Two sliders of an air gripper try to lift off their guides when a jaw is knocked, and this bridge holds them down through a bronze pad 9 × 22 × 0.8 mm, with up to 410 N. Measured from the end cap's face, mid-width and the cap's ledge on which the bridge lies, the pad's centre is 10 mm from the cap and its sliding face 0.4 mm below the ledge; the cap offers a 2.5 mm dowel standing out 4.5 mm at 1.5 mm left of centre, seen from the bridge with the jaw face up, and two M2.5 screws reaching 4.3 mm at ±5.9, all 2.1 mm above the ledge, and side plates at ±12 mm bring M2 screws reaching 3 mm at 3.75 and 11.75 mm from the cap, at the same height. Jaw posts come within 15.8 mm of the cap, the jaw face is 4.9 mm above the ledge, and 2,000 are needed a year.

A plain block does this: 15.5 mm long, 24 mm wide to meet both side plates, and 4.2 mm thick, so that the screws lie at mid-height. If the cap joint alone carried 410 N at 10 mm, bending would be about 60 MPa, which suits 6061-T6. It is milled from flat bar and anodised.

The pad sits in a pocket 0.45 mm deep. That is its 0.8 mm plus 0.05 mm of glue, less the 0.4 mm it stands out. The pocket is 0.15 mm larger all round, so the pad can be set by a fixture and not by the walls.

The side screws nearer the cap point straight at the cap screws' threads. Their holes therefore end flat, 0.6 mm clear of those threads; a normal drill point would leave little more than 0.1 mm. The dowel hole is reamed to 2.52 mm for a sliding fit.

CAD program (FreeCAD, mm):

```python
"""Shoulder. Bridges both sliders and holds them down. Its origin is its middle; the cap is at +X and the jaw posts at -X.
Up, from the cap's ledge to the jaw face, is -Y, so the pad's pocket is at +Y."""

import math
import FreeCAD as App
import Part
from FreeCAD import Vector

LENGTH = 59  # between the caps
WIDTH = 24  # between the side plates
WINDOW = 28
PITCH = {2: 0.4, 2.5: 0.45, 3: 0.5, 4: 0.7, 5: 0.8}
MOUTH = 0.4  # a hole's chamfer, on the diameter
RUN_OUT = 1.6
REAM_STOCK, REAM_ROOM = 0.2, 0.6  # the drill is so much smaller and deeper than the reamer
HSS_POINT, CARBIDE_POINT = 118, 140
PIN_D = 2.5
PIN_FIT = 0.02  # all that the seats bear; every pin is also shut in at both ends
PIN_SLIP = round(PIN_D + PIN_FIT, 2)
CAP_SCREW = (2.5, 8, 4.5, 1.7)  # JIS B 1111 pan head
SHOULDER_SCREW = (2, 4, 4.3, 1.2)  # JIS B 1111 binding head
WAY_FRONT = 5.3
PAD_LENGTH, PAD_WIDTH, PAD_THICKNESS, PAD_RADIUS, PAD_X = 9, 22, 0.8, 2, 19.5
PAD_ROOM, PAD_GLUE = 0.15, 0.05  # a fixture holds the pad's face at its height, and the glue takes up the strip's scatter
DOWEL_SLIP_DEPTH = 4.8
SHOULDER_Y, SHOULDER_THICKNESS, SHOULDER_EDGE = 2.8, 4.2, 0.4
SHOULDER_BACK = SHOULDER_Y + SHOULDER_THICKNESS / 2
SHOULDER_LENGTH, SHOULDER_X = (LENGTH - WINDOW) / 2, (LENGTH + WINDOW) / 4
SHOULDER_SCREW_PITCH, SHOULDER_THREAD_DEPTH, CAP_THREAD_DEPTH = 8, 3.6, 5.2
SHOULDER_POINT = 180  # the side holes end flat, clear of the cap screws' threads
SHOULDER_DOWEL_Z = 1.5  # where the cap's dowel stands
PAD_SEAT_DEPTH = PAD_THICKNESS + PAD_GLUE - (WAY_FRONT - SHOULDER_BACK)
SHOULDER_CAP_Z = 5.9


def facing(normal, points):
    """Places on a face, with Z along its outward normal."""
    turn = App.Rotation(Vector(0, 0, 1), Vector(*normal))
    return [App.Placement(Vector(*point), turn) for point in points]


def cone_height(d, angle):
    return d / 2 / math.tan(math.radians(angle / 2))


def core_d(thread):
    return thread - PITCH[thread]


def core_depth(thread, depth):
    return depth + RUN_OUT * PITCH[thread]


def turned(*profile):
    """A solid about Z from the corners (radius, z) of its section."""
    points = [Vector(r, 0, z) for r, z in profile]
    section = Part.Face(Part.makePolygon(points + points[:1]))
    return section.revolve(Vector(0, 0, 0), Vector(0, 0, 1), 360)


def stepped(d, depth, pilot, pilot_depth, point, mouth, mouth_angle=90):
    """The room of a chamfered hole whose pilot drill runs on below it."""
    return turned((0, 0), (0, -pilot_depth - cone_height(pilot, point)), (pilot / 2, -pilot_depth), (pilot / 2, -depth),
                  (d / 2, -depth), (d / 2, -cone_height(mouth - d, mouth_angle)), (mouth / 2, 0))


def tapped(thread, depth, point=HSS_POINT):
    return stepped(thread, depth, core_d(thread), core_depth(thread, depth), point, thread + MOUTH)


def reamed(d, depth, point=CARBIDE_POINT):
    return stepped(d, depth, round(d, 1) - REAM_STOCK, depth + REAM_ROOM, point, round(d, 1) + MOUTH)


def pad_seat():
    length, width = PAD_LENGTH + 2 * PAD_ROOM, PAD_WIDTH + 2 * PAD_ROOM
    corner = Vector(PAD_X - SHOULDER_X - length / 2, SHOULDER_THICKNESS / 2 - PAD_SEAT_DEPTH, -width / 2)
    seat = Part.makeBox(length, PAD_SEAT_DEPTH, width, corner)
    edges = [e for e in seat.Edges if abs(e.Vertexes[0].Y - e.Vertexes[1].Y) > PAD_SEAT_DEPTH / 2]
    return seat.makeFillet(PAD_RADIUS + PAD_ROOM, edges)


shoulder = Part.makeBox(SHOULDER_LENGTH, SHOULDER_THICKNESS, WIDTH,
                        Vector(-SHOULDER_LENGTH / 2, -SHOULDER_THICKNESS / 2, -WIDTH / 2))
shoulder = shoulder.makeChamfer(SHOULDER_EDGE, [e for e in shoulder.Edges
                                                if e.CenterOfMass.x < -SHOULDER_LENGTH / 2 + 0.01
                                                and abs(e.Length - WIDTH) < 0.01])
shoulder = shoulder.cut(pad_seat())

holes = []
for side in (1, -1):
    for place in facing((1, 0, 0), [(SHOULDER_LENGTH / 2, 0, side * SHOULDER_CAP_Z)]):
        holes.append(tapped(CAP_SCREW[0], CAP_THREAD_DEPTH, CARBIDE_POINT).transformed(place.toMatrix()))
    for place in facing((0, 0, side), [(k * SHOULDER_SCREW_PITCH / 2, 0, side * WIDTH / 2) for k in (1, -1)]):
        holes.append(tapped(SHOULDER_SCREW[0], SHOULDER_THREAD_DEPTH, SHOULDER_POINT).transformed(place.toMatrix()))
for place in facing((1, 0, 0), [(SHOULDER_LENGTH / 2, 0, SHOULDER_DOWEL_Z)]):
    holes.append(reamed(PIN_SLIP, DOWEL_SLIP_DEPTH).transformed(place.toMatrix()))

result = shoulder.cut(holes)
Part.show(result)
```
